A robot's gripper has two equal jaws on one 3 mm pin, each worked by its own pair of ropes. Distances are from the pin's axis, and from the plane where the jaws meet.

- Opened by 45 degrees, the tips must be 25 mm apart. The tips pick up single wires.
- Near the pin the pair must cut 24 AWG copper wire.
- Ropes: 0.8 mm braid with spliced eyes. They arrive 2.5 and 3.2 mm from the meeting plane, delivering 129 N rated and 190 N at most. The jaw must bear 0.64 N m.
- The link behind the pin leaves 5.5 mm radius. Its lugs stand 4.07 mm from the meeting plane on one side and 4.6 mm on the other.
- A 0.3 mm shim, 10 mm across, lies on each jaw's outer side; a thin spring washer presses the pair together.
- Payload: 17.7 N, 36 mm from the pin, from any side.
- Dusty, dry use. 80 a year.

The finger is 39 mm long, so 45 degrees opens it to 29.8 mm. It tapers to 2 mm wide at the tip for single wires, and a shallow groove along its face keeps a wire from rolling.

A rope track lies on the hub's outer side, with the rope's centre at 5.0 mm radius: 129 N x 5.0 mm = 0.65 N m. The hub is one flange, the shim the other.

The eyes go over a post behind the pin. It is 1.4 mm thick and 2.4 mm along the pull. With 190 N at 1.25 mm above its root it sees about 250 MPa; a round 1.4 mm post would see some 880.

From 6.2 to 10 mm the inner side is a bevelled scissor blade, with a recess for its mate. There 0.65 N m gives at least 65 N, against about 40 N for the wire.

420 stainless is milled soft, tumbled so that track and post don't fray the ropes, and hardened. Bore, inner face and cutter are then ground, so that the blades pass closely.

CAD program (CadQuery, mm):

```python
"""Jaw. A needle finger that tapers from its hub to its tip, with a scissor blade for 24 AWG wire at its root and a groove along its face. Its mate is the same piece turned over.
The rope track lies on its outer side, in line with the ropes as they arrive; a shim is its second flange, and keeps the ropes' eyes on their post."""

import math
import cadquery as cq

RUNNING = 3.05
LINK_HALF = 5.2
JAW_LENGTH, JAW_HUB_R, JAW_FLANGE, JAW_T = 39, LINK_HALF, 2.1, 3.75
JAW_BACK, JAW_TAPER, JAW_TIP = (4.9, 4, 1.9), (14, 20), 1  # the finger's depth at root, belly and tip; where its sides and its back turn; half of its width at the tip
JAW_PLAY = 0.015
JAW_GROOVE = 0.3
CUTTER_X, CUTTER_WIDTH, CUTTER_ANGLE = (6.2, 10, 12.6), 1.2, 60  # the edge's ends, and the end of its mate's recess
TRACK_DEPTH = 0.6  # of the ropes' track under the hub's rim
JAW_TRACK_R = JAW_HUB_R - TRACK_DEPTH
JAW_POST = (-3.8, 1.4)
EYE_ROOM = 1.05
EYE_CORNER = 0.8
JAW_POST_SPAN = 1  # the jaw's post is oblong along the ropes' pull: between the centres of its round ends


def polar(radius, angle, centre=(0, 0)):
    return centre[0] + radius * math.cos(math.radians(angle)), centre[1] + radius * math.sin(math.radians(angle))


def outline(plane, *corners):
    """A polygon of corners (u, v) or (u, v, radius), drawn on a workplane from a sharp first corner."""
    points = [cq.Vector(*c[:2]) for c in corners]
    wire = plane.moveTo(points[0].x, points[0].y)
    for k in range(1, len(corners)):
        point, radius = points[k], corners[k][2] if len(corners[k]) > 2 else 0
        before, after = (point - points[k - 1]).normalized(), (points[(k + 1) % len(points)] - point).normalized()
        reach = radius * math.tan(before.getAngle(after) / 2)
        start, end = point - before * reach, point + after * reach
        wire = wire.lineTo(start.x, start.y)
        if radius:
            wire = wire.tangentArcPoint((end.x, end.y), relative=False)
    return wire.close()


def rope_track(plane, radius, post, span):
    """Both ropes go round its front, and over the round corners of the notch at its back to the post for their spliced eyes."""
    (x, _), notch, reach = post, post[1] / 2 + EYE_ROOM, radius - EYE_CORNER
    end, distance = (x, span / 2), math.hypot(x, span / 2)
    bearing = math.degrees(math.atan2(span / 2, x) - math.acos((distance**2 + reach**2 - (notch + EYE_CORNER) ** 2) / (2 * distance * reach)))
    corner = polar(reach, bearing)
    inward = math.degrees(math.atan2(span / 2 - corner[1], x - corner[0])) % 360
    upper = [polar(EYE_CORNER, angle, corner) for angle in (bearing, (bearing + inward) / 2, inward)]
    upper += [polar(notch, angle, end) for angle in ((inward - 180) / 2, 0)]
    lower = [(u, -v) for u, v in upper[::-1]]
    return (
        plane.moveTo(*lower[4])
        .threePointArc((radius, 0), upper[0])
        .threePointArc(upper[1], upper[2])
        .threePointArc(upper[3], upper[4])
        .lineTo(*lower[0])
        .threePointArc(lower[1], lower[2])
        .threePointArc(lower[3], lower[4])
        .close()
    )


def jaw_recess(plane):
    """For the other jaw's hub and cutter."""
    hub, edge, far = JAW_HUB_R + 0.15, CUTTER_WIDTH + 0.15, JAW_HUB_R + 4
    return outline(plane, (-far, -far), (CUTTER_X[2], -far), (CUTTER_X[2], edge, 1.1), (hub, edge), (hub, far), (-far, far))


(root, belly, tip), (shoulder, waist), (heel, toe, _), half, bite = JAW_BACK, JAW_TAPER, CUTTER_X, JAW_FLANGE, JAW_GROOVE
edge, side = (-CUTTER_WIDTH, JAW_PLAY + 0.2), [(0, half, 0), (shoulder, half, 100), (JAW_LENGTH, JAW_TIP, 0)]

finger = outline(
    cq.Workplane("XY", origin=(0, 0, -half)),
    (0, -CUTTER_WIDTH),
    (toe, -CUTTER_WIDTH),
    (toe + CUTTER_WIDTH, 0, 3.1),
    (JAW_LENGTH, 0),
    (JAW_LENGTH, tip, 1.3),
    (waist, belly, 250),
    (0, root),
).extrude(2 * half)
sides = outline(
    cq.Workplane("XZ", origin=(0, JAW_HUB_R, 0)), *[(x, -z, r) for x, z, r in side], *side[::-1]
).extrude(2 * JAW_HUB_R)
recess = jaw_recess(cq.Workplane("XY", origin=(0, 0, -JAW_T))).extrude(JAW_T + JAW_PLAY)

hub = cq.Workplane("XY", origin=(0, 0, JAW_PLAY)).circle(JAW_HUB_R).extrude(half - JAW_PLAY)
outer = cq.Workplane("XY", origin=(0, 0, half))
track = rope_track(outer, JAW_TRACK_R, JAW_POST, JAW_POST_SPAN).extrude(JAW_T - half)
post = outer.center(JAW_POST[0], 0).slot2D(JAW_POST_SPAN + JAW_POST[1], JAW_POST[1], 90).extrude(JAW_T - half)

# the cutter's bevel
bevel = (
    cq.Workplane("YZ", origin=(heel, 0, 0))
    .polyline([edge, polar(5, CUTTER_ANGLE, edge), (edge[0], JAW_T + 1)])
    .close()
    .extrude(toe + CUTTER_WIDTH - heel)
)
groove = (
    cq.Workplane("YZ", origin=(shoulder, 0, 0))
    .polyline([(0, -bite), (bite, 0), (0, bite)])
    .close()
    .extrude(JAW_LENGTH - shoulder)
)
bore = cq.Workplane("XY").circle(RUNNING / 2).extrude(JAW_T)

jaw = finger.intersect(sides).cut(recess).union(hub).union(track).union(post).cut(bevel).cut(groove).cut(bore)

result = jaw
```
